- Carries everything in a small toy quadcopter, stands it on the floor and shields its blades. Datum: centre, floor at z = 0; mm.
- Motors: cans 7.0 x 16, axes (±30, ±30), front faces z 19.6, shafts up; two 0.8 leads from each lower end.
- Propellers: 40 diameter; hubs start at z 21.1. Seen from above, those at (30, -30), (-30, 30) turn clockwise and bear one dot; the other two turn anticlockwise and bear two.
- Lights: a flexible strip 3.5 x 139 round each rotor, to shine through; closing rings 52.7/45.8 diameter, 0.7 thick, undersides z 19.6. Each strip's eight LEDs, 2 wide, face outward 45 degrees apart, the first 22.5 degrees from the line to the craft's centre.
- Circuit board: rubber studs for 2.2 holes in 0.8 plate, top z 19.3, at (±24.5, 0), (0, ±24.5). Board's underside z 22.3. From each rotor the motor's leads and three 0.5 leads of the lights rise to it, with plugs up to 3.2 x 5.5.
- Slide switch, under the board: 3.7 x 8.5 at (16.2, 0), down to z 18.8, its lever further down.
- Battery socket: 3.6 x 6, passed down through the plate at (-18.3, 0) on two 1.6 leads.
- Canopy: base z 19.3; 1.1 blind holes at (±33, 0), (0, ±33).
- Battery tray: ears with 1.8 holes, tops z 16.9, at (-14.3, -6.2), (14.3, 6.2). Rim z 18.5; inner sides x ±10.7 as far back as y 0. Battery top z 13.4, swelling 0.75; it slides in from the rear, +y.
- Each motor: 0.18 N lift, 1.4 mN m. Craft: 43 g, dropped 1.5 m.
- 200,000 a year.

One moulding holds motors, guards and deck in line, with no joints to break in a drop. Polypropylene is light, tough and translucent.

Each motor is pressed up between four ribs, 6.91 mm apart, to a shoulder that takes the lift. A barb reaches 0.45 mm under its rear rim. A 1.3 mm slot lets the pod spring and needs no slide in the mould. The pods run down to the floor as feet.

Two slim spokes and a deep one join pod to ring. The deep one is 3.2 mm thick at its base and hollow below, for the motor's leads.

The ring is a channel with 0.7 mm walls, open downward. Nine ribs seat the strip. Two hooks and four beads hold the closing ring; the beads' backs slope 40 degrees from the pull, so they strip off the core.

The deck is 0.8 mm thick. Its middle sinks to a keel at z 14.15, which roofs the battery and leaves it room to swell.

The model, in build123d:

```python
"""Frame."""

import math
from functools import cache
from build123d import *

ROTOR_PITCH = 60
ROTOR_REACH = ROTOR_PITCH / math.sqrt(2)
CORNERS = [Rot(0, 0, turn) * Pos(-ROTOR_REACH, 0, 0) for turn in (135, 45, -45, -135)]
WALL, DRAFT = 0.7, 0.6
SLOPE = math.tan(math.radians(DRAFT))
UP = (Align.CENTER, Align.CENTER, Align.MIN)
DOWN = (Align.CENTER, Align.CENTER, Align.MAX)
RING_Z, RING_TOP, DECK_T = 18.5, 25.3, 0.8
DECK_Z = RING_Z + DECK_T
DUCT_R, RING_R = 21.7, 27.2
FLANK_MID, FLANK_TOP = (26.5, 22), (24.5, 24.4)
CHANNEL_IN, CHANNEL_OUT, CHANNEL_TOP, CHANNEL_LEAN = DUCT_R + WALL, RING_R - WALL, RING_TOP - WALL, 0.02
SNAP_PLAY = 0.2  # behind each catch, so that it drops home within the moulding's tolerance
BEAD_R, BEAD_LAND, BEAD_RELEASE, BEAD_SPAN, BEAD_TURNS = 25.9, 0.1, 40, 24, (112.5, 157.5, 202.5, 247.5)  # between ribs, where the outer wall is free to spring
HOOK_W, HOOK_TURNS = 4, (31, -31)  # where the deck stiffens that wall
WIRE_WAY_R, WIRE_WAY_L, WIRE_WAY_W = 25.3, 5.7, 5.8  # passes the plugs
COVER_Z = 19.6
COVER_R = 26.35
BEAD_Z, HOOK_Z, STOP_Z = RING_Z + COVER_R - BEAD_R, COVER_Z - SNAP_PLAY / 4, COVER_Z + WALL + SNAP_PLAY / 2
STRIP_W = 3.5
STRIP_R = 23.55
STRIP_Z = COVER_Z + WALL
STRIP_GAP = 22
STRIP_RIB_TURNS, STRIP_LEAD_IN = (17, *range(45, 360, 45), 343), 0.8  # between the LEDs, and close to each end
MOTOR_D = 7
MOTOR_L = 16
MOTOR_Z = 19.6
POD_R, POD_TOP, POD_WAIST_Z = 4.5, MOTOR_Z + 0.8, 8
POD_BORE, POD_SEAT_L, POD_RIB_SPAN, POD_HOLE = MOTOR_D - 0.09, 14, 5, 3  # ribs that grip the can
POD_RELIEF, POD_BARB, POD_BARB_Z = 0.1, 0.45, MOTOR_Z - MOTOR_L - SNAP_PLAY
POD_PAD_W, POD_PAD_R = 3.6, 4.9
POD_SLOT_W = 1.3  # the pod's groove and window are one open slot, so that the mould needs no slides
LEAD_NOTCH_W, LEAD_NOTCH_H, LEAD_SLOT_W = 2.6, 3.4, 1.9
LEAD_GRIPS = ((9.5, 12.5), (16, 14))  # (r, z) where the ribs that pinch the motor's leads begin
SLIM_T, DEEP_T, SLIM_TURNS = 1.25, 3.2, (120, -120)
FIN_ROUND = {SLIM_T: 0.35, DEEP_T: 0.6}
RIB_R, RIB_TOP = 5.8, 20
SLIM_TOP = ((7.3, 16.6), (14.5, 19.3), (22, 21))
SLIM_BOTTOM = ((4.9, POD_WAIST_Z), (12, 15), (22, 18.7))
DEEP_TOP = ((7.3, 18), (14.5, 20.2), (22, 21.4))
DEEP_BOTTOM = ((5.8, POD_WAIST_Z), (12, 13.4), (22.3, 16.8))
DOT_D, DOT_H, DOT_PITCH, DOT_SUNK = 1.2, 0.3, 2, 0.45  # one dot on the deep spoke under a clockwise propeller, two under an anticlockwise one, as on the propellers
WEB_NOSE, WEB_SIDE, WEB_END_R = 42.5, 40, 11.5
DECK_EDGE_R = RING_R - 0.4
DAMPER_REACH, BOSS_REACH, SPRUE_HOLE = 24.5, 33, 4
CROSS = ((1, 0), (0, 1), (-1, 0), (0, -1))
DAMPERS = [(DAMPER_REACH * x, DAMPER_REACH * y) for x, y in CROSS]
CANOPY_BOSSES = [(BOSS_REACH * x, BOSS_REACH * y) for x, y in CROSS]
SCREW_D = 1.4
SCREW_L = 5
PILOT_D = 1.1
CLEAR_D = 1.8
BOSS_D = 3
BOARD_Z = 22.3
DAMPER_HOLE = 2.2
DAMPER_LEAD_IN = 0.25
PEG_AT, PEG_D, PEG_GAP = (32.8, 0.2), 1.4, 0.6  # stops the board when a plug is pushed in
POWER_PLUG = dict(pitch=2, ends=2, depth=3.6, offset=0, height=8, nose=3.8, mated=16)
PIGTAIL_X = -18.3
SWITCH_X = 16.2
SWITCH_L = 8.5
SWITCH_W = 3.7
SWITCH_PLAY = 0.35
BAY_HALF = 11.4
BAY_Z = 4.5
FLOOR_T = 1.4
FLARE_Y = 0
BAY_FLOOR = BAY_Z + FLOOR_T
EAR_X = 14.3
EAR_Y = 6.2
EAR_Z = 15.9
EAR_T = 1
BAY_BOSSES, BAY_BOSS_TOP = [(-EAR_X, -EAR_Y), (EAR_X, EAR_Y)], EAR_Z + SCREW_L + 0.2
LUG_X, LUG_YS, LUG_D, LUG_H = BAY_HALF - 1.6, (-5.3, FLARE_Y), 1.4, 1.6
CELL_T = 7.5
KEEL_Z, KEEL_W, KEEL_FRONT, KEEL_EDGE = BAY_FLOOR + 1.1 * CELL_T, 8.6, -15, 1.2
KEEL_RAMP_Y, KEEL_RAMP_R = 14.5, 9


def profile(outline, plane=Plane.XZ):
    """A sketch of lines and arcs: a pair of points in the outline is an arc through the first to the second."""
    with BuildSketch(plane) as sketch:
        with BuildLine():
            last = outline[0]
            for step in (*outline[1:], outline[0]):
                if isinstance(step[0], tuple):
                    ThreePointArc(last, *step)
                    last = step[1]
                elif step != last:
                    Line(last, step)
                    last = step
        make_face()
    return sketch.sketch


def revolved(outline, turn=360):
    """What an outline of (r, z) sweeps about z."""
    section = profile(outline)
    with BuildPart() as solid:
        revolve(section, Axis.Z, turn)
    return solid.part


def fin(outline, thickness, z, slope=SLOPE):
    """An upright plate of that outline in XZ, so thick at height z, which thins upward by its draft."""
    low, high = thickness / 2 + slope * (z + 1), thickness / 2 - slope * (RING_TOP + 1 - z)
    side, wedge = profile(outline), profile([(-low, -1), (low, -1), (high, RING_TOP + 1), (-high, RING_TOP + 1)], Plane.YZ)
    with BuildPart() as plate:
        extrude(side, thickness, both=True)
        extrude(wedge, ROTOR_PITCH, both=True, mode=Mode.INTERSECT)
    return plate.part


def dot():
    """A raised dot, about the point of the face that it stands on."""
    return revolved([(0, -DOT_SUNK), (DOT_D / 2 + 0.05, -DOT_SUNK), (DOT_D / 2 - 0.2, DOT_H), (0, DOT_H)])


def channel_wall(z):
    """The radius of the channel's inner wall."""
    return CHANNEL_IN + CHANNEL_LEAN * (z - RING_Z)


@cache
def ring_channel():
    """The room for the light strip, which springs outward against nine ribs. The ring cover stops on those ribs, behind two hooks and four beads.
    The beads' backs slope, so that they strip off the core."""
    shoulder, high, edge, land = CHANNEL_TOP - 0.6, CHANNEL_TOP + 0.2, STRIP_Z + STRIP_W + SNAP_PLAY, BEAD_Z + BEAD_LAND
    room = revolved([(CHANNEL_IN, RING_Z), (CHANNEL_OUT, RING_Z), (CHANNEL_OUT - 0.02, 20), ((25.75, 21.9), (23.9, 24)),
                     ((23.25, CHANNEL_TOP), (channel_wall(shoulder), shoulder))])
    bead = revolved([(RING_R, RING_Z), (COVER_R, RING_Z), (BEAD_R, BEAD_Z), (BEAD_R, land), (RING_R, land + (RING_R - BEAD_R) / math.tan(math.radians(BEAD_RELEASE)))], BEAD_SPAN)
    hook = fin([(RING_R, RING_Z), (COVER_R, RING_Z), (BEAD_R + 0.01, BEAD_Z), (BEAD_R, HOOK_Z), (RING_R, HOOK_Z)], HOOK_W, HOOK_Z, -SLOPE)
    rib = fin([(STRIP_R + STRIP_LEAD_IN, STOP_Z), (RING_R, STOP_Z), (RING_R, high), (DUCT_R, high), (DUCT_R, edge), (STRIP_R, edge),
               (STRIP_R + SLOPE * STRIP_W, STOP_Z + STRIP_LEAD_IN)], WALL, STOP_Z, -SLOPE)
    key = fin([(DUCT_R, STOP_Z), (STRIP_R - 0.1, STOP_Z), (STRIP_R - 0.05, high), (DUCT_R, high)], WALL, STOP_Z, -SLOPE)  # stands before each end of the strip
    with BuildPart() as channel:
        add(room)
        with Locations(*[Rot(0, 0, turn - BEAD_SPAN / 2) for turn in BEAD_TURNS]):
            add(bead, mode=Mode.SUBTRACT)
        with Locations(*[Rot(0, 0, turn) for turn in HOOK_TURNS]):
            add(hook, mode=Mode.SUBTRACT)
        with Locations(*[Rot(0, 0, turn) for turn in STRIP_RIB_TURNS]):
            add(rib, mode=Mode.SUBTRACT)
        with Locations(*[Rot(0, 0, side * (STRIP_GAP / 2 - 1.5)) for side in (1, -1)]):
            add(key, mode=Mode.SUBTRACT)
    return channel.part


@cache
def hook_windows():
    """Over each hook the ring's flank is open, under the canopy, so that the hook is no undercut."""
    window = fin([(BEAD_R, HOOK_Z), (RING_R + 0.5, HOOK_Z), (RING_R + 0.5, RING_TOP), (BEAD_R - 0.2, RING_TOP)], HOOK_W, HOOK_Z, -SLOPE)
    return [Rot(0, 0, turn) * window for turn in HOOK_TURNS]


@cache
def pod_bore():
    """The motor's seat: a lead-in, four straight grip ribs, a shoulder that takes the thrust, and a barb that snaps in under the can's rear rim."""
    r, low, top, tip = POD_BORE / 2, MOTOR_Z - POD_SEAT_L, MOTOR_D / 2 + POD_RELIEF, MOTOR_D / 2 - POD_BARB
    mouth = top + SLOPE * MOTOR_Z
    room = revolved([(0, 0), (mouth + 0.1, 0), (mouth, 0.3), (top, MOTOR_Z), (POD_HOLE / 2, MOTOR_Z), (POD_HOLE / 2, POD_TOP), (0, POD_TOP)])
    rib = revolved([(POD_R, low - 1), (mouth, low - 1), (r, low), (r, MOTOR_Z), (POD_R, MOTOR_Z)], POD_RIB_SPAN)
    barb = fin([(-POD_R, 0.6), (-mouth, 0.6), (-tip - 0.01, POD_BARB_Z - 0.5), (-tip, POD_BARB_Z), (-POD_R, POD_BARB_Z)], POD_SLOT_W, POD_BARB_Z, -SLOPE)
    with BuildPart() as bore:
        add(room)
        with PolarLocations(0, 4, 45 - POD_RIB_SPAN / 2):
            add(rib, mode=Mode.SUBTRACT)
        add(barb, mode=Mode.SUBTRACT)
    return bore.part


@cache
def pod_slot():
    """Splits the pod from the barb upward, so that it springs round the can; a small blade in it pries the barb back when a motor is changed."""
    tip = MOTOR_D / 2 - POD_BARB
    return fin([(-tip, POD_BARB_Z), (-RIB_R, POD_BARB_Z), (-RIB_R - 0.2, POD_TOP + 1), (0.2 - tip, POD_TOP + 1)], POD_SLOT_W, POD_BARB_Z, -SLOPE)


@cache
def lead_slot():
    """The channel in the deep spoke's underside in which the motor's leads run, wedged between two pairs of ribs."""
    roof, low = [(r, z - WALL) for r, z in DEEP_TOP], POD_WAIST_Z - 1
    crest = [(POD_R + 0.02, RIB_TOP - WALL - 0.1), (RIB_R - WALL, RIB_TOP - WALL - 0.4), (RIB_R - WALL + 0.4, roof[0][1] + 0.3)]
    room = fin([(POD_R + 0.01, low), *crest, roof[0], (roof[1], (DUCT_R - 0.1, roof[2][1])),
                (DUCT_R - 0.05, RING_Z), (CHANNEL_IN, RING_Z), (CHANNEL_IN, low)], LEAD_SLOT_W, POD_WAIST_Z)
    with BuildPart() as slot:
        add(room)
        with Locations(*[(r, side * (LEAD_SLOT_W / 2 + 0.4), z) for r, z in LEAD_GRIPS for side in (1, -1)]):
            Cone(0.5, 0.85, 7, align=UP, mode=Mode.SUBTRACT)
    return slot.part


@cache
def wire_way():
    """The opening under the canopy through which a corner's leads rise to the board."""
    with BuildPart() as way:
        with BuildSketch(Plane.XY.offset(RING_Z)):
            with Locations((WIRE_WAY_R + WIRE_WAY_L / 2, 0)):
                RectangleRounded(WIRE_WAY_L, WIRE_WAY_W, 0.8)
        extrude(amount=RING_TOP - RING_Z, taper=-DRAFT)
    return way.part


def pod_fin(outline, thickness):
    """A rib or spoke that stands out from the pod, its back rounded."""
    blank = fin(outline, thickness, POD_WAIST_Z)
    with BuildPart() as plate:
        add(blank)
        back = plate.faces().filter_by(lambda f: f.normal_at().Z > 0 and abs(f.normal_at().Y) < 0.5).filter_by_position(Axis.X, POD_R - 0.45, DUCT_R - 1)
        fillet(back.edges().filter_by(lambda e: abs(e.center().Y) > 0.2), FIN_ROUND[thickness])
    return plate.part


def spoke(top, bottom, thickness, head):
    """An arched spoke; head is its outline from the inner end of its upper edge to the pod."""
    return pod_fin([(POD_R - 0.6, POD_WAIST_Z), bottom[0], bottom[1:], (bottom[2][0] - 0.05, RING_Z + 0.5), top[2], (top[1], top[0]), *head], thickness)


@cache
def guard():
    """One corner of the frame: ring, pod and three spokes."""
    brim = RING_TOP - 1.3
    ring = revolved([(DUCT_R, RING_Z), (RING_R - 0.3, RING_Z), ((RING_R - 0.08, RING_Z + 0.35), (RING_R, DECK_Z)), (FLANK_MID, FLANK_TOP), ((23.9, RING_TOP - 0.22), (23.1, RING_TOP)),
                     ((22.2, RING_TOP - 0.37), (channel_wall(brim) - WALL, brim))])
    neck, toe = POD_R - SLOPE * (POD_TOP - POD_WAIST_Z), POD_R - SLOPE * POD_WAIST_Z
    pod = revolved([(0, 0), (toe - 0.1, 0), (toe, 0.3), (POD_R, POD_WAIST_Z), (neck, POD_TOP - 1.2), ((neck - 0.35, POD_TOP - 0.35), (neck - 1.2, POD_TOP)), (0, POD_TOP)])
    pad = fin([(-3.3, POD_WAIST_Z), (-POD_PAD_R, POD_WAIST_Z), (-POD_PAD_R + 0.15, MOTOR_Z - 1), ((-POD_PAD_R + 0.45, MOTOR_Z - 0.2), (-3.3, MOTOR_Z + 0.3))], POD_PAD_W, POD_WAIST_Z)
    notch = fin([(2, -0.5), (RIB_R, -0.5), (RIB_R, LEAD_NOTCH_H), (2, LEAD_NOTCH_H)], LEAD_NOTCH_W, 0)
    dip, root = DEEP_TOP[0][1], POD_R - 0.8
    crest = [((RIB_R - 0.35, RIB_TOP - 0.5), (RIB_R - 1.3, RIB_TOP)), (root, RIB_TOP)]
    slim = spoke(SLIM_TOP, SLIM_BOTTOM, SLIM_T, [(root, SLIM_TOP[0][1] - 1)])
    deep = spoke(DEEP_TOP, DEEP_BOTTOM, DEEP_T, [((RIB_R + 0.35, dip + 0.2), (RIB_R, dip + 0.7)), *crest])
    rib = pod_fin([(root + 0.2, POD_WAIST_Z), (RIB_R + 0.12, POD_WAIST_Z), (RIB_R, RIB_TOP - 1.4), *crest], SLIM_T)
    hollows = [ring_channel(), *hook_windows(), pod_bore(), lead_slot(), pod_slot(), notch]
    with BuildPart() as corner:
        add([ring, pod, pad, deep])
        with Locations(*[Rot(0, 0, turn) for turn in SLIM_TURNS]):
            add(slim)
        with PolarLocations(0, 2, 90):
            add(rib)
        for hollow in hollows:
            add(hollow, mode=Mode.SUBTRACT)
    return corner.part


def keel(wall=0.0):
    """A trough in the deck. Its smooth underside roofs the battery and curves up at the rear to lead it in; with a wall, the room inside it."""
    radius, axis_z, top = KEEL_RAMP_R - wall, KEEL_Z + KEEL_RAMP_R, DECK_Z + wall - 0.2
    sweep_angle = math.acos((axis_z - top) / radius)
    ramp = [(KEEL_RAMP_Y + radius * math.sin(a), axis_z - radius * math.cos(a)) for a in (0, sweep_angle / 2, sweep_angle)]
    blank = fin([(KEEL_FRONT + wall + 0.1, KEEL_Z + wall), ramp[0], ramp[1:], (KEEL_FRONT + wall, top)], KEEL_W - 2 * wall, RING_Z, -SLOPE)
    with BuildPart() as trough:
        with Locations(Rot(0, 0, 90)):
            add(blank)
        fillet([e for e in trough.edges() if e.center().Z < top - 0.1 and abs(e.center().X) > 1], KEEL_EDGE - wall)
    return trough.part


@cache
def make_frame():
    corner, way, roof, trough, mark = guard(), wire_way(), keel(), keel(WALL), dot()
    back = Edge.make_three_point_arc(*[(r, 0, z) for r, z in DEEP_TOP])
    with BuildPart() as frame:
        with BuildSketch(Plane.XY.offset(RING_Z)):  # deck
            Rectangle(2 * WEB_SIDE + WEB_END_R, 2 * WEB_END_R - 2)
            Rectangle(2 * WEB_END_R - 2, 2 * WEB_NOSE + WEB_END_R)
            Circle(ROTOR_PITCH / 2)
            with GridLocations(ROTOR_PITCH, ROTOR_PITCH, 2, 2):
                Circle(DECK_EDGE_R, mode=Mode.SUBTRACT)
            with Locations(*[(x * (WEB_SIDE + WEB_END_R), y * (WEB_NOSE + WEB_END_R)) for x, y in CROSS]):
                Circle(WEB_END_R, mode=Mode.SUBTRACT)
            with Locations(*CANOPY_BOSSES):
                Circle(CLEAR_D / 2, mode=Mode.SUBTRACT)
            with Locations((SWITCH_X, 0)):  # window that backs the switch against a hard push
                Rectangle(SWITCH_W + 2 * SWITCH_PLAY, SWITCH_L + 2 * SWITCH_PLAY, mode=Mode.SUBTRACT)
            with Locations((PIGTAIL_X, 0)):  # window that passes the battery socket
                RectangleRounded(POWER_PLUG["depth"] + 0.8, plug_length(POWER_PLUG, 2) + 0.8, 0.5, mode=Mode.SUBTRACT)
        extrude(amount=DECK_T)
        with Locations(*[(x, y, DECK_Z) for x, y in DAMPERS]):
            CounterSinkHole(DAMPER_HOLE / 2, DAMPER_HOLE / 2 + DAMPER_LEAD_IN, DECK_T, 90)
        add(roof)
        add(trough, mode=Mode.SUBTRACT)
        with Locations((0, 0, DECK_Z)):  # where the sprue is drilled out
            Hole(SPRUE_HOLE / 2)
        with BuildSketch(Plane.XY.offset(DECK_Z)):  # bosses for the battery bay, joined to the rings
            with Locations(*[(x, y + math.copysign(BOSS_D / 2, y)) for x, y in BAY_BOSSES]):
                SlotOverall(2 * BOSS_D, BOSS_D, rotation=90)
            with GridLocations(ROTOR_PITCH, ROTOR_PITCH, 2, 2):
                Circle(DECK_EDGE_R, mode=Mode.SUBTRACT)
        extrude(amount=BAY_BOSS_TOP - DECK_Z)
        with Locations(*[(x, y, RING_Z) for x, y in BAY_BOSSES]):
            Cone(BOSS_D / 2 - 0.03, BOSS_D / 2, RING_Z - EAR_Z - EAR_T, align=DOWN)
        with Locations(*[Pos(x, y, EAR_Z + EAR_T) * Rot(180, 0, 0) for x, y in BAY_BOSSES]):
            CounterSinkHole(PILOT_D / 2, SCREW_D / 2 + 0.05, BAY_BOSS_TOP - EAR_Z - EAR_T, 90)
        with Locations(*CORNERS):
            add(corner)
            add(way, mode=Mode.SUBTRACT)
            with Locations((*PEG_AT, DECK_Z)):
                Cone(PEG_D / 2, PEG_D / 2 - 0.15, BOARD_Z - PEG_GAP - DECK_Z, align=UP)
        with Locations(*[c * Pos(back.position_at(DOT_PITCH * (n + 1), PositionMode.LENGTH)) for k, c in enumerate(CORNERS) for n in range(1 + k % 2)]):
            add(mark)
        with Locations(*[(side * LUG_X, y, RING_Z) for side in (1, -1) for y in LUG_YS]):  # locate the bay, and back its walls against a hand's grip
            Cone(LUG_D / 2 - 0.2, LUG_D / 2, LUG_H, align=DOWN)
    return frame.part


def plug_length(kind, poles):
    return (poles - 1) * kind["pitch"] + 2 * kind["ends"]


result = make_frame()
```
